We need a 10-inch propeller with a pitch of 5 inches, for a camera drone. It turns anticlockwise seen from above and lifts.

Heights are from the motor's clamping face, which is 13 mm across and has fine grooves. Around it the motor's top falls away to a rim 37.5 mm across, 3.5 lower. A shaft seat of 4.98 mm rises from it. The M5 thread starts at 7 and the shaft ends at 16.5. A lock nut, 6.6 high with an 11.8 mm flange, clamps the hub from above and has to engage fully.

At full throttle it makes up to 45 N at 14,000 rpm and takes 0.6 N m. The next propeller's centre is 267.6 mm away. Pilots fly in damp air, clip grass, and change propellers often, so it must be cheap and well balanced. Two go on each aircraft: 2,000 a year.

Twisted blades at 2,000 a year, cheap enough to throw away, mean moulding. PA6-GF30 is stiff and tough. The bore is reamed to 5 mm afterwards, because centring affects balance.

Three blades share the load, 15 N each. From about a third of the radius outward they follow the 127 mm pitch, which is about 12° at three quarters. Their edges are 0.6 mm blunt, so that the mould fills.

The root is the critical place. Toward it the edges thicken and the twist eases, and a 2 mm blend runs all round. The hub is 8 high, so it covers the start of the thread and leaves the nut its full grip. It is 16.6 across, with 1° of draft. Six oval pockets from below, 6 deep, keep its walls even for moulding.

I estimate 33 MPa in the blend and 36 at a pocket. Damp, this nylon endures only 35 to 45, so at full speed the margin at a pocket is a quarter at best and none at worst, and needs a spin test.

CAD program (CadQuery, mm):

```python
"""Propeller CCW."""

import math
import cadquery as cq

PROP_PITCH, BLADES, BLADE_STEEPEST, BLADE_CAMBER = 127, 3, 25, 0.04
BLADE_LAND = 0.6  # blunt edges, so that the mould fills
ROOT_LAND, ROOT_ANGLE, ROOT_END, ROOT_BLEND = 2.8, 8, 31, 2
HUB_D, HUB_H, HUB_BORE, HUB_DRAFT, HUB_EDGE = 16.6, 8, 5, 1, 0.4
HUB_POCKETS, HUB_POCKET, HUB_POCKET_R, HUB_POCKET_H = 6, (3, 2), 5.3, 6  # they lie along the hoop stress, and each root's edges pull on a rib
BLADE = [(4.9, 4.4, -4.4, 2.7, 4.2), (11.9, 6.2, -6.1, 2.7, 3.7), (18.9, 7.9, -7.7, 2.7, 3.2), (30.9, 10.3, -9.3, 2.8, 2.7), (42.9, 11.4, -9.5, 2.9, 2.5), (54.9, 11.6, -9, 3, 2.3), (66.9, 11.4, -8.1, 3.1, 2.1),
         (78.9, 10.8, -7.2, 3.2, 1.9), (90.9, 9.7, -6.3, 3.3, 1.7), (102.9, 8.2, -5.5, 3.4, 1.5), (114.9, 6.1, -4.8, 3.5, 1.2), (126.9, 3.3, -4.1, 3.6, 1)]  # radius, leading and trailing edge, height, thickness
BLADE_TIP_R = 5.5


def toward_root(radius, on_blade, at_root):
    """A size that fades from its value at the root into the blade's."""
    return on_blade + (at_root - on_blade) * (max(ROOT_END - radius, 0) / (ROOT_END - BLADE[0][0])) ** 2


def blade_line(row, share, hand):
    """The point of a blade's camber line at that share of the chord, from the leading edge. hand: 1 turns anticlockwise from above."""
    radius, leading, trailing, height, _ = row
    slope = min(PROP_PITCH / (2 * math.pi * radius), math.tan(math.radians(toward_root(radius, BLADE_STEEPEST, ROOT_ANGLE))))
    y = leading + (trailing - leading) * share
    return cq.Vector(radius, hand * y, height + slope * y + 4 * BLADE_CAMBER * (leading - trailing) * share * (1 - share))


def blade_section(row, hand):
    shares = [0, 0.04, 0.12, 0.3, 0.5, 0.75, 1]
    fullness = [0, 0.45, 0.78, 1, 0.88, 0.5, 0]
    land = toward_root(row[0], BLADE_LAND, ROOT_LAND)
    half = [cq.Vector(0, 0, (land + (row[4] - land) * f) / 2) for f in fullness]
    back = [blade_line(row, s, hand) + h for s, h in zip(shares, half)]
    face = [blade_line(row, s, hand) - h for s, h in zip(shares, half)]
    spacing = [s ** 0.7 for s in shares]
    return cq.Wire.assembleEdges([
        cq.Edge.makeSpline(back, parameters=spacing),
        cq.Edge.makeLine(back[-1], face[-1]),
        cq.Edge.makeSpline(face, parameters=spacing),
        cq.Edge.makeLine(face[0], back[0]),
    ])


def propeller(hand):
    lean, spare = math.tan(math.radians(HUB_DRAFT)), 2 * ROOT_BLEND
    r, diagonal = BLADE_TIP_R, BLADE_TIP_R * math.sqrt(0.5)
    tip = (  # the tip's leading corner is swept back
        cq.Workplane("XY", origin=(BLADE[-1][0] - r + 0.1, -hand * 0.4, 0))
        .moveTo(r, 0)
        .lineTo(2 * r, 0)
        .lineTo(2 * r, hand * 2 * r)
        .lineTo(0, hand * 2 * r)
        .lineTo(0, hand * r)
        .threePointArc((diagonal, hand * diagonal), (r, 0))
        .close()
        .extrude(2 * HUB_H)
    )
    blade = cq.Workplane(obj=cq.Solid.makeLoft([blade_section(row, hand) for row in BLADE])).cut(tip)

    # the blends run out over the hub's underside, which is cut afterwards
    hub = cq.Solid.makeCone(HUB_D / 2 + lean * spare, HUB_D / 2 - lean * HUB_H, HUB_H + spare, pnt=cq.Vector(0, 0, -spare))
    prop = cq.Workplane(obj=hub).rotate((0, 0, 0), (0, 0, 1), 180)
    for i in range(BLADES):
        prop = prop.union(blade.rotate((0, 0, 0), (0, 0, 1), i * 360 / BLADES))
    prop = prop.faces("%CONE").edges("%BSPLINE").fillet(ROOT_BLEND)
    prop = prop.faces("|Z").faces(">Z").edges().fillet(HUB_EDGE)
    prop = prop.cut(cq.Workplane("XY").circle(HUB_D / 2 + ROOT_BLEND).extrude(-spare))

    pockets = (
        cq.Workplane("XY")
        .polarArray(HUB_POCKET_R, 0, 360, HUB_POCKETS)
        .slot2D(*HUB_POCKET, angle=90)
        .extrude(HUB_POCKET_H, taper=HUB_DRAFT)
    )
    bore = cq.Workplane("XY").circle(HUB_BORE / 2).extrude(HUB_H)  # seat on the standard 5 mm motor shaft
    return prop.cut(pockets).cut(bore)


result = propeller(1)
```
